This is the floating base of a wafer stage: everything precise is fixed to it. Datum: centre of the underside, z up, sizes in mm.

- Carrier plate below: M12 screws at x ±470, y ±250.
- Two steel rail beams on top at z 170, 1,020 long, from |y| 361 to 431, to be set parallel by their inner edges. M8 at x ±90, ±270, ±450, |y| 403.
- Optics bridge on the sides at |y| 440: M8, ten by three at 100 x 50, middle row z 85.
- Stop towers on the ends at |x| 510: M8 at |y| 297, 325, 353 and z 39, 63.5, 129, 154. A crash pulls each outward with 4.3 kN at z 281.
- Cable loop: floor at z 90, y 155 to 277, open lengthwise; M4 at x 271, y 162, 216, 270. Cables pass down at (140, 175), 50 across.
- Two M12 lifting points.
- 20 to 24 °C; 25 a year.

At 25 a year a casting would need a pattern and ageing. Granite is sawn, milled on a stone machine and lapped, and it neither rusts nor creeps. The block is 1,020 x 880 x 170 mm, about 380 kg.

Stone holds no threads, so 129 stainless inserts are bonded into holes 0.2 mm larger than themselves. In a crash an upper tower screw pulls with about 4,300 × 251 × 124 / 79,140 = 1.7 kN. Over an insert's 14 x 22 mm bond that is under 2 MPa.

The cable loop takes a trough 136 mm wide and 80 mm deep, which leaves 90 mm of stone under it. A second trough mirrors it at the front. The bar that clamps the cables also ends at y 277, and a wall right there would leave it no play. The trough's wall therefore stands at y 278, 1 mm clear of the bar.

Beside each trough a land stands 3 mm proud. Its outer edge, at 361 mm from the middle, is lapped, and a beam is simply pushed against it. That sets both beams parallel without measuring. The block's outer upper edges are chamfered 2 mm against chipping. With the stage at +x the cable loop hangs out over the end of the trough's floor, where a sharp edge would wear its jacket, so that end has a 2 mm chamfer too. The long and upright edges of troughs and lands have 0.5 mm, which leaves 2.5 mm of each lapped edge.

The model, in CadQuery:

```python
"""Granite. The lands beside the troughs stand proud: their lapped edges set the two beams parallel."""

import cadquery as cq

FOOT_T = 20
LEVELLER_H = 43
LEG_H = 505
LEG_Z = FOOT_T + LEVELLER_H
LENGTH = 1020
WIDTH = 880
PLATE_T = 20
STAND_TOP_Z = LEG_Z + LEG_H
BASE_Z = STAND_TOP_Z + PLATE_T
DECK_Z, DECK_GAP = BASE_Z + PLATE_T, 126
CARRIER_Z = DECK_Z + DECK_GAP
DUCT = (140, 175)
DUCT_D = 50
GRANITE_Z, GRANITE_H, GRANITE_EDGE, INSERT_GAP = CARRIER_Z + PLATE_T, 170, 2, 0.1
TROUGH, TROUGH_DEPTH = (142, 278), 80  # the outer wall stands 1 clear of the clamp bar
EDGE_BREAK = 0.5  # chamfer on the long and upright edges of troughs and lands
INSERT = {4: (8, 14), 8: (14, 22), 12: (16, 36)}  # thread: outside, length
LIFT_INSERTS = [(-450, 0), (450, 0)]
BEAM_Y = 361
BEAM_SCREW_Y = 42
DATUM_H = 3
TOWER_Y = 325
TOWER_Z = 784
TOWER_SCREWS = [(v, z) for v in (-28, 0, 28) for z in (9, 33.5, 99, 124)]
BAND_Y = 216
BAR_SCREWS = [(6, v) for v in (-54, 0, 54)]
FIXED_BAR_X = 265


def inserts(mouths, thread):
    """Bores for the inserts at the points of a workplane that faces outward."""
    d, length = INSERT[thread]
    return mouths.circle(d / 2 + INSERT_GAP).extrude(-length)


def edge_breaks(edges, width, length):
    """Prisms that chamfer the square edges through the points of a workplane."""
    return edges.polygon(4, 2 * width).extrude(length)


end = LENGTH / 2 - GRANITE_EDGE

body = (
    cq.Workplane("XY")
    .box(LENGTH, WIDTH, GRANITE_H, centered=(True, True, False))
    .edges("|Z or >Z")
    .chamfer(GRANITE_EDGE)
)

trough = (
    cq.Workplane("XY", origin=(0, sum(TROUGH) / 2, GRANITE_H - TROUGH_DEPTH))
    .box(LENGTH, TROUGH[1] - TROUGH[0], TROUGH_DEPTH, centered=(True, True, False))
)
land = (
    cq.Workplane("XZ", origin=(0, BEAM_Y, 0))
    .polyline([
        (-end, GRANITE_H),
        (end, GRANITE_H),
        (end - DATUM_H, GRANITE_H + DATUM_H),
        (-end + DATUM_H, GRANITE_H + DATUM_H),
    ])
    .close()
    .extrude(BEAM_Y - TROUGH[1])
)
body = body.cut(trough).cut(trough.mirror("XZ"))
body = body.union(land).union(land.mirror("XZ"))

floor = GRANITE_H - TROUGH_DEPTH
floor_ends = edge_breaks(  # the cable loop hangs out over one of these
    cq.Workplane("XZ", origin=(0, TROUGH[1], 0)).pushPoints([(-LENGTH / 2, floor), (LENGTH / 2, floor)]),
    GRANITE_EDGE,
    TROUGH[1] - TROUGH[0],
)
upright_edges = edge_breaks(
    cq.Workplane("XY", origin=(0, 0, floor)).pushPoints([(x, y) for x in (-LENGTH / 2, LENGTH / 2) for y in TROUGH]),
    EDGE_BREAK,
    TROUGH_DEPTH,
)
long_edges = edge_breaks(
    cq.Workplane("YZ", origin=(-LENGTH / 2, 0, 0))
    .pushPoints([(TROUGH[0], GRANITE_H), (TROUGH[1], GRANITE_H + DATUM_H), (BEAM_Y, GRANITE_H + DATUM_H)]),
    EDGE_BREAK,
    LENGTH,
)
for breaks in (floor_ends, upright_edges, long_edges):
    body = body.cut(breaks).cut(breaks.rotate((0, 0, 0), (0, 0, 1), 180))

duct = cq.Workplane("XY").center(*DUCT).circle(DUCT_D / 2).extrude(GRANITE_H)
body = body.cut(duct)

bar_inserts = inserts(
    cq.Workplane("XY", origin=(FIXED_BAR_X, BAND_Y, GRANITE_H - TROUGH_DEPTH)).pushPoints(BAR_SCREWS), 4
)
body = body.cut(bar_inserts)

side_inserts = inserts(
    cq.Workplane("ZX", origin=(0, WIDTH / 2, GRANITE_H / 2)).rarray(50, 100, 3, 10), 8
)
tower_inserts = inserts(
    cq.Workplane("YZ", origin=(LENGTH / 2, 0, TOWER_Z - GRANITE_Z))
    .pushPoints([(y + v, z) for y in (-TOWER_Y, TOWER_Y) for v, z in TOWER_SCREWS]),
    8,
)
beam_inserts = inserts(
    cq.Workplane("XY", origin=(0, BEAM_Y + BEAM_SCREW_Y, GRANITE_H)).rarray(180, 1, 6, 1), 8
)
for bores in (side_inserts, tower_inserts, beam_inserts):
    body = body.cut(bores).cut(bores.rotate((0, 0, 0), (0, 0, 1), 180))

lift_inserts = inserts(cq.Workplane("XY", origin=(0, 0, GRANITE_H)).pushPoints(LIFT_INSERTS), 12)
granite_screws = inserts(cq.Workplane("YX").rarray(500, 940, 2, 2), 12)

result = body.cut(lift_inserts).cut(granite_screws)
```
